- Closes the top and sloping rear of an instrument cabinet, and comes off for service.
- Datum: x from mid-width, y back from the front nose, z up from the bench.
- Meets the rear wall at (y 300, z 69) and the control panel at (122.5, 284). Side cheeks, whose edges stand at x ±241.3, have corners at (181, 302) and (133, 302).
- M5 seats under the rear slope at x ±235.5, 58 and 204 mm up from its foot.
- Carries a 92 mm fan (M4, 82.5 mm pitch, 58 m³/h free delivery), an interlock striker at x −85 and an earth stud.
- The pump's oil sight glass, at x −55, z 96.5, must be readable from behind.
- Heat inside: up to 300 W; room up to 35 °C.
- Fingers must not reach live terminals.
- Yearly need: 100.

The cover has to lift off in one piece, so a single 1.5 mm sheet forms the rear slope, the 48 mm top and a 21 mm front lip. It is laser cut, bent twice and powder coated. At 482 mm wide it leaves 0.3 mm to each cheek, and four M5 screws hold it.

At its free delivery the fan carries 300 W away with a rise of 300 / (1.2 × 1,005 × 0.0161) = 15 K. Real flow is lower, so the rise must be tested. The fan blows through 12 slots, and 16 more towards the other side let air in, so the inlet is larger than the outlet. Each slot is 72 × 4.5 mm, too narrow for a finger.

An upright opening of 14.5 × 33.5 mm faces the sight glass and takes a clear window.

The part in CadQuery (millimetres):

```python
"""Cover."""

from math import cos, radians, sin
import cadquery as cq

T = 1.5
BEND = 1.5
SEAM = 0.3
OPENING = 482.6
DEPTH = 300
SLOPE, FACE, TOP_W = 60, 266, 48
NOSE = (0, 72)
KNEE = (DEPTH, 69)
BROW = (FACE * cos(radians(SLOPE)), NOSE[1] + FACE * sin(radians(SLOPE)))
CROWN = (BROW[0] + TOP_W, BROW[1])
SKIN = OPENING / 2 - SEAM
CLEAR = {3: 3.4, 4: 4.5, 5: 5.5, 6: 6.6}
RAIL_X = 235.5
RAIL_HOLES = 146
RAIL_BACK = 131
PANEL_HIGH = 245
READOUT = (33.5, 14.5)
PUMP_AT = (55, 193)
OIL_X = -110
SIGHT_V = 35
FAN_AT = (160, 70)
FAN_HOLES = 82.5
AIR_AT = (-55, 70)
BOND_AT = (18, 35)
BACK = cq.Plane(
    origin=(0, *KNEE),
    xDir=(-1, 0, 0),
    normal=(0, CROWN[1] - KNEE[1], KNEE[0] - CROWN[0]),
)


def folded(points, length, bend=BEND):
    """A bent strip: the points run along one face, and the metal lies to their left."""
    face = [cq.Vector(*p) for p in points]
    ways = [(b - a).normalized() for a, b in zip(face, face[1:])]
    turns = list(zip(ways[:1] + ways, ways + ways[-1:]))
    back = [
        p + cq.Vector(0, 0, 1).cross(a + b) * (T / (1 + a.dot(b)))
        for p, (a, b) in zip(face, turns)
    ]
    outline = [(p.x, p.y) for p in face + back[::-1]]
    strip = (
        cq.Workplane("YZ")
        .workplane(offset=-length / 2)
        .polyline(outline)
        .close()
        .extrude(length)
    )
    # every bend turns left, so the face is the outside of the bend
    for p, q in list(zip(face, back))[1:-1]:
        for corner, radius in ((p, bend + T), (q, bend)):
            middle = cq.selectors.NearestToPointSelector((0, corner.x, corner.y))
            strip = strip.edges("|X").edges(middle).fillet(radius)
    return strip


def on_slope(v):
    return v * cos(radians(SLOPE)), NOSE[1] + v * sin(radians(SLOPE))


edge = BACK.toWorldCoords((0, 2 * SEAM))
cover = folded([(edge.y, edge.z), CROWN, BROW, on_slope(PANEL_HIGH)], 2 * SKIN)

# screws, fan grille, earth stud, oil window and air inlet; no terminal lies under a slot
screws = (
    cq.Workplane(BACK)
    .center(0, RAIL_BACK)
    .rarray(2 * RAIL_X, RAIL_HOLES, 2, 2)
    .circle(CLEAR[5] / 2)
    .extrude(-T)
)
fan_screws = (
    cq.Workplane(BACK)
    .center(*FAN_AT)
    .rarray(FAN_HOLES, FAN_HOLES, 2, 2)
    .circle(CLEAR[4] / 2)
    .extrude(-T)
)
fan_grille = (
    cq.Workplane(BACK)
    .center(*FAN_AT)
    .rarray(7, 1, 12, 1)
    .slot2D(72, 4.5, 90)
    .extrude(-T)
)
earth_stud = cq.Workplane(BACK).center(*BOND_AT).circle(2).extrude(-T)
window = (
    cq.Sketch()
    .push([(-PUMP_AT[0] - OIL_X, SIGHT_V)])
    .rect(READOUT[1], READOUT[0])
    .reset()
    .vertices()
    .fillet(1.5)
)
oil_window = cq.Workplane(BACK).placeSketch(window).extrude(-T)
air_inlet = (
    cq.Workplane(BACK)
    .center(*AIR_AT)
    .rarray(7, 1, 16, 1)
    .slot2D(72, 4.5, 90)
    .extrude(-T)
)

result = (
    cover.cut(screws)
    .cut(fan_screws)
    .cut(fan_grille)
    .cut(earth_stud)
    .cut(oil_window)
    .cut(air_inlet)
)
```
